A three-wheeled sweeper has a swivelling front wheel under its chassis. This member crosses the chassis just ahead of the swivel and takes the front half of the wheel's mounting plate.

- Joins two parallel steel rails, each 60 mm high. Their inner faces are 960 mm apart.
- Datum: the middle of the member, at the rails' mid-height. The swivel axis is 100 mm behind it.
- The mounting plate is 200 mm wide, centred, reaches 10 mm ahead of the datum and is welded on from below. Its upper face is level with the rails' undersides, 30 mm below the datum.
- Worst load: 5 kN up or down at the middle, from wheel load and side force together.
- Outdoors, with road spray from below.
- The whole chassis is welded, then coated and baked.
- 300 a year.

The plate must lie flush with the rails' undersides, so I use the rails' height: 60 × 40 × 3 mm tube in S235, standing on edge. It welds straight to rails and plate.

With 5 kN in the middle of 960 mm and the ends taken as free, the moment is 1.2 kN·m. The section modulus, less the rounded corners, is 8,700 mm³, which gives 138 MPa against a yield of 235.

The tube is sawn square to 960 mm. At 300 a year a saw and a drilling jig are all it needs.

Welding both ends to the rails closes the tube, and the air inside would blow through the welds or the coating when heated. Two 5 mm vents in the upper wall, 250 mm either side of the middle, let it out. They are away from the point of highest moment and take little from the section.

CAD program (build123d, mm):

```python
"""Cross tube that carries the front of the swivelling wheel's mounting plate."""

from build123d import *

SIDES = (1, -1)  # left, right
BASE = (Align.CENTER, Align.CENTER, Align.MIN)
UP = (0, 0, 1)
DOWN = (0, 0, -1)
AFT = (0, 1, 0)
LEFT = (1, 0, 0)
TUBE_H, TUBE_W, TUBE_T = 60, 40, 3
RAIL_X = 500
RAIL_IN = RAIL_X - TUBE_W / 2
DECK_SCREW_X = 250
VENT = 5


def at(point=(0, 0, 0), z=UP, x=None):
    """A place with its z along a direction."""
    return Plane(point, x_dir=x or (AFT if abs(Vector(z).normalized().X) > 0.9 else Vector(LEFT).project_to_plane(Plane((0, 0, 0), z_dir=z))), z_dir=z).location


def drill(diameter, depth, points, way=DOWN):
    """Holes in the piece being built, from points on its face."""
    with Locations(*[at(p, way) for p in points]):
        Cylinder(diameter / 2, depth, align=BASE, mode=Mode.SUBTRACT)


def tube(plane, width, height, wall, length):
    """A length of rectangular tube, in the piece being built."""
    with BuildSketch(plane) as section:
        RectangleRounded(width, height, 1.5 * wall)
        RectangleRounded(width - 2 * wall, height - 2 * wall, 0.5 * wall, mode=Mode.SUBTRACT)
    extrude(section.sketch, length)


x = DECK_SCREW_X
above = VENT
below = None

with BuildPart() as cross:
    tube(Plane.YZ.offset(-RAIL_IN), TUBE_W, TUBE_H, TUBE_T, 2 * RAIL_IN)
    drill(above, TUBE_T, [(s * x, 0, TUBE_H / 2) for s in SIDES])
    if below:
        drill(below, TUBE_T, [(s * x, 0, -TUBE_H / 2) for s in SIDES], UP)

result = cross.part
```
